The outer ring of a 6001 bearing, 28 mm across, must stay tight in an aluminium hub from a cold start to about 100 °C while the shaft is pushed inward with up to 50 N and vibrates. The ring's rear face stands 0.2 mm proud of the hub, which has four M2.5 threads on a 36 mm circle, every 90° from the horizontal; a shaft collar 15.8 mm across turns in the middle, the free space is 44.4 mm across, and coils begin 5.5 mm behind the ring. A servo motor has one such place, and 20,000 motors are built a year.

A rigid plate would lose its grip as the aluminium grows: over 8 mm of ring and 80 K the hub gains about 0.006 mm. A spring steel plate that is bent by the full 0.2 mm hardly notices that.

The plate is a flat ring, 1.2 mm thick, 43 mm outside and 24 mm inside. It presses on the outer ring only and clears the collar by 4.1 mm a side. Its screws pull it down towards the hub and dish it, which I estimate gives about 1 kN on the ring, to be confirmed by measurement. The thin plate also leaves 4.3 mm for low screw heads and an air gap ahead of the coils.

It stays flat, so one compound stroke from hard strip makes it, with no forming or hardening afterwards. Tumbling takes off the burrs and blackening protects it.

The model, in FreeCAD:

```python
"""Bearing retainer."""

import math
import FreeCAD as App
import Part
from FreeCAD import Vector

M25_CLEAR = 2.7
LIP_D = 24
RETAINER_D = 43
RETAINER_T = 1.2
RETAINER_PCD = 36


def polar(radius, angle):
    return radius * math.cos(math.radians(angle)), radius * math.sin(math.radians(angle))


RETAINER_SCREWS = [polar(RETAINER_PCD / 2, 360 * k / 4) for k in range(4)]

retainer = Part.makeCylinder(RETAINER_D / 2, RETAINER_T)
holes = [Part.makeCylinder(LIP_D / 2, RETAINER_T + 2, Vector(0, 0, -1))]
for x, y in RETAINER_SCREWS:
    holes.append(Part.makeCylinder(M25_CLEAR / 2, RETAINER_T + 2, Vector(x, y, -1)))
retainer = retainer.cut(holes)

result = retainer
Part.show(result)
```
